- The base of a robot's hand: joins the wrist hub to a ceramic wafer blade and leads vacuum to it.
- Datum: wrist axis, underside z 0, blade towards -y; mm.
- Hub, below: 32 pilot, six M3 threads on a 40 circle. The wrist shaft stands up through the pilot to z 13, with a 22 nut, and the vacuum tube comes out of its top. The hub's belt sets the heading only in steps of 9.5 degrees; the hand must be set exactly.
- Blade: 35 wide, 2.3 thick, root at y -89, top at z 8.25, vacuum port at y -102, two 3.1 pin holes at (-11, -101.5) and (11, -106.5). A 54 x 27 clamp covers y -115 to -88, with M3 screws at (±22, -110) and (±22, -93).
- Cover, above: 112 wide from y -33 to 15, narrowing to 54 at y -61; M3 threads at (±22, -52) and (±19, 113). From y 18.4 back its skirt reaches down round the plate and leaves 49 of width inside, to y 119.5.
- Vacuum: M5 fitting at y -38; filter on M3 at x 1, y 52 and 72.
- The link's lid is 2 mm below.
- Load at y -234: 1 kg, or 67 N sideways when caught at full reach.
- 200 a year.

With 2 mm to the lid below, nothing may stand out underneath. The cover's screws are countersunk, and the vacuum duct is a groove 3 mm wide and 2.5 mm deep, with a rebate for a thin strip that closes it flush.

The plate is milled from 6061, 8 mm thick, and anodised. Strength isn't critical: 1 kg bends the 54 mm tongue with about 5.4 MPa where it is weakest, at the clamp's screw holes nearer the wrist.

Six curved slots let the hand turn 5 degrees each way on its hub, just over half a belt step. A sideways push of 67 N makes 15.7 N m, or 131 N of friction for each screw.

The blade lies in a recess 2.05 mm deep, so it stands 0.25 mm proud and the clamp squeezes it. Two pins locate it, staggered by 5 mm so that it fits one way up only. A seat 1.15 mm deep squeezes a 1.5 mm O-ring round the port.

The recess ends at y -88.7, 0.3 mm behind the blade's root. The pins leave the blade only 0.05 mm of play, so if the recess ended at the root, a blade that is more than that too long behind its pin holes couldn't go on them. With the gap it may be 0.35 mm too long there.

The part in build123d (millimetres):

```python
"""Wrist plate."""

import math
from build123d import *

HUB_CIRCLE = 40
HUB_START = 30
HUB_PILOT = 32
HEADING_TRIM = 5
PLATE_T = 8
COVER_WALL = 2.5
COVER_EDGE = 1.5
TAIL_HALF, WING_HALF, TAIL_Y, WING_Y, NOSE_Y, TONGUE_Y = 27, 56, 122, (15, -33), -61, -115
CLAMP_L = 27
CLAMP_HOLES = [(x, y) for x in (-22, 22) for y in (-8.5, 8.5)]
CLAMP_Y = TONGUE_Y + CLAMP_L / 2
BLADE_W = 35
BLADE_T = 2.3
BLADE_ROOT = -89
ROOT_GAP = 0.3  # behind the blade's root, so that a slightly long blade still goes on its pins
BLADE_SEAT = PLATE_T - BLADE_T + 0.25  # the blade stands proud, so that the clamp squeezes it
BLADE_PINS = [(-11, CLAMP_Y), (11, CLAMP_Y - 5)]  # staggered, so that the blade goes in one way up only
COVER_HOLES = [(s * x, y) for x, y in ((22, -52), (19, 113)) for s in (1, -1)]
ROOT_PORT_Y, ELBOW_PORT_Y = -102, -38
PLATE_DUCT_DEEP = 2.5
DUCT_W, STRIP_W, STRIP_T, STRIP_OVER, RING_SEAT = 3, 10, 0.5, 6, 1.15
FILTER_AT = (-9, 62)
FILTER_PITCH = 20
FILTER_EAR = 10
CLEAR = {2.5: 2.9, 3: 3.4, 4: 4.5, 5: 5.5, 6: 6.6}
SINK = 2.24  # ISO 10642: head across, in thread diameters
LEAD_IN = 0.4
PRESS = 0.02
UP = (0, 0, 1)
DOWN = (0, 0, -1)
UNDER = (Align.CENTER, Align.CENTER, Align.MAX)


def polar(r, angle):
    return r * math.cos(math.radians(angle)), r * math.sin(math.radians(angle))


def ring(r, count, start=0):
    return [polar(r, start + 360 * k / count) for k in range(count)]


def shifted(points, dx, dy=0):
    return [(x + dx, y + dy) for x, y in points]


def facing(normal, points):
    """Places whose z points out of the work."""
    return [Location(Plane(origin=p, z_dir=normal)) for p in points]


def tops(points, z):
    return facing(UP, [(x, y, z) for x, y in points])


def bottoms(points, z):
    return facing(DOWN, [(x, y, z) for x, y in points])


def drilled(places, d, depth):
    with Locations(*places):
        Cylinder(d / 2, depth, align=UNDER, mode=Mode.SUBTRACT)


def coned(places, d):
    with Locations(*places):
        Cone(0, d / 2, d / 2, align=UNDER, mode=Mode.SUBTRACT)


def countersunk(places, m, depth):
    drilled(places, CLEAR[m], depth)
    coned(places, SINK * m)


def seat(places, d, depth):
    """A bore that fits, with its lead-in."""
    drilled(places, d, depth)
    with Locations(*places):
        Cone(d / 2, d / 2 + LEAD_IN, LEAD_IN, align=UNDER, mode=Mode.SUBTRACT)


def slab(sketch, z0, z1, mode=Mode.ADD):
    extrude(sketch.moved(Pos(0, 0, z0)), amount=z1 - z0, dir=UP, mode=mode)


HUB_HOLES = ring(HUB_CIRCLE / 2, 6, HUB_START)
FILTER_HOLES = [(FILTER_AT[0] + FILTER_EAR, FILTER_AT[1] + s * FILTER_PITCH / 2) for s in (-1, 1)]


def tee(half, outer=COVER_EDGE, inner=3.2):
    """A symmetric outline from the corners of its right half, front to back."""
    corners = half + [(-x, y) for x, y in half[::-1]]
    hollow = [b for a, b, c in zip(corners[-1:] + corners, corners, corners[1:] + corners[:1]) if (b[0] - a[0]) * (c[1] - b[1]) < (b[1] - a[1]) * (c[0] - b[0])]
    with BuildSketch() as outline:
        Polygon(*corners, align=None)
        for points, radius in ((hollow, inner), ([p for p in corners if p not in hollow], outer)):
            fillet([v for v in outline.vertices() if any(math.dist((v.X, v.Y), p) < 1e-4 for p in points)], radius)
    return outline.sketch


WINGS = [(TAIL_HALF, NOSE_Y), (WING_HALF, WING_Y[1]), (WING_HALF, WING_Y[0])]
TAIL_IN, TAIL_END = TAIL_HALF - COVER_WALL, TAIL_Y - COVER_WALL
CORNER_R = 2  # upright edges of the hand
PLATE_DUCT = (ROOT_PORT_Y, ELBOW_PORT_Y)


def along_y(span, width, over=0):
    with BuildSketch() as slot:
        with Locations((0, sum(span) / 2)):
            SlotOverall(span[1] - span[0] + 2 * (over or width / 2), width, rotation=90)
    return slot.sketch


def duct(span, depth):
    """A vacuum channel in the underside, with the rebate of the strip that closes it."""
    slab(along_y(span, STRIP_W, STRIP_OVER), 0, STRIP_T, Mode.SUBTRACT)
    slab(along_y(span, DUCT_W), 0, depth, Mode.SUBTRACT)


with BuildPart() as plate:
    slab(tee([(TAIL_HALF, TONGUE_Y), *WINGS, (TAIL_IN - 0.1, WING_Y[0]), (TAIL_IN - 0.1, TAIL_END - 0.1)], CORNER_R), 0, PLATE_T)
    with BuildSketch() as recess:
        with Locations((0, BLADE_ROOT + ROOT_GAP)):
            RectangleRounded(BLADE_W + 0.1, 2 * CLAMP_L, 3.2, align=(Align.CENTER, Align.MAX))
    slab(recess.sketch, BLADE_SEAT, PLATE_T, Mode.SUBTRACT)
    drilled(tops(shifted(CLAMP_HOLES, 0, CLAMP_Y), PLATE_T), 3, PLATE_T)
    # Under the cover and underneath
    seat(bottoms([(0, 0)], 0), HUB_PILOT, PLATE_T)
    with BuildSketch() as slots:
        with PolarLocations(0, len(HUB_HOLES), HUB_START):
            SlotArc(CenterArc((0, 0), HUB_CIRCLE / 2, -HEADING_TRIM, 2 * HEADING_TRIM, mode=Mode.PRIVATE), CLEAR[3])
    slab(slots.sketch, 0, PLATE_T, Mode.SUBTRACT)
    countersunk(bottoms(COVER_HOLES, 0), 3, PLATE_T)
    drilled(tops(FILTER_HOLES, PLATE_T), 3, PLATE_T)
    drilled(tops(BLADE_PINS, PLATE_T), 3 - PRESS, PLATE_T)
    duct(PLATE_DUCT, PLATE_DUCT_DEEP)
    drilled(tops([(0, ELBOW_PORT_Y)], PLATE_T), 5, PLATE_T)
    drilled(tops([(0, ROOT_PORT_Y)], PLATE_T), 2.5, PLATE_T)
    drilled(tops([(0, ROOT_PORT_Y)], BLADE_SEAT), 7, RING_SEAT)

result = plate.part
```
